- Holds a dome antenna on the deck of a small aircraft from inside, and leads its cable straight down, to a bend above the battery wires.
- Datum: the deck's underside, on the antenna's axis; z down. The deck is 1.1 mm of printed nylon with an 8.4 mm hole.
- The antenna's M8 stud projects 7.9 mm below the deck. A cable about 2.2 mm thick leaves its end.
- The cable bends aft from z = 56, so the piece must end above that.
- A frame stands 9 mm ahead of the axis, and battery wires cross below, from z = 64.
- It must not conduct, being next to a radiating antenna.
- The dome weighs 12 g and is tightened by hand.
- 50 a year, 0 to 35 °C.

One piece can be both the antenna's nut and its cable's conduit, which saves a nut and a clip in a crowded place. Acetal does not conduct, takes a clean thread, and turns easily from bar.

The mast is 16 mm across. That leaves 1 mm to the frame, and spreads the clamp force over the thin deck: an ordinary M8 nut is narrower. It is 54 mm long, so the cable stays guided until just before its bend.

A 6.8 mm hole runs right through. That is the tapping size for M8, so one drill serves both jobs. The upper 10 mm are tapped, more than the stud's 7.9, and the stud cannot bottom before the dome is tight. Below, the bore leaves the cable ample room to be threaded in.

Both outer ends have 0.5 mm chamfers.

The part in OpenSCAD (millimetres):

```openscad
// Antenna mast. Screws onto the dome's stud from inside the deck, and guides its cable down. The deck's underside is z = 0, but z points up here, so the mast runs to negative z.

$fn = 96;

MAST_D = 16;
MAST_L = 54;
MAST_THREAD = 10;
MAST_BORE = 6.8;

r = MAST_D / 2;
bore = MAST_BORE / 2;

// Revolves a profile of (radius, z) about Z.
module turned(points) {
    rotate_extrude() polygon(points);
}

turned([
    [4, 0], [r - 0.5, 0], [r, -0.5], [r, 0.5 - MAST_L], [r - 0.5, -MAST_L],
    [bore, -MAST_L], [bore, -MAST_THREAD], [4, -MAST_THREAD]
]);
```
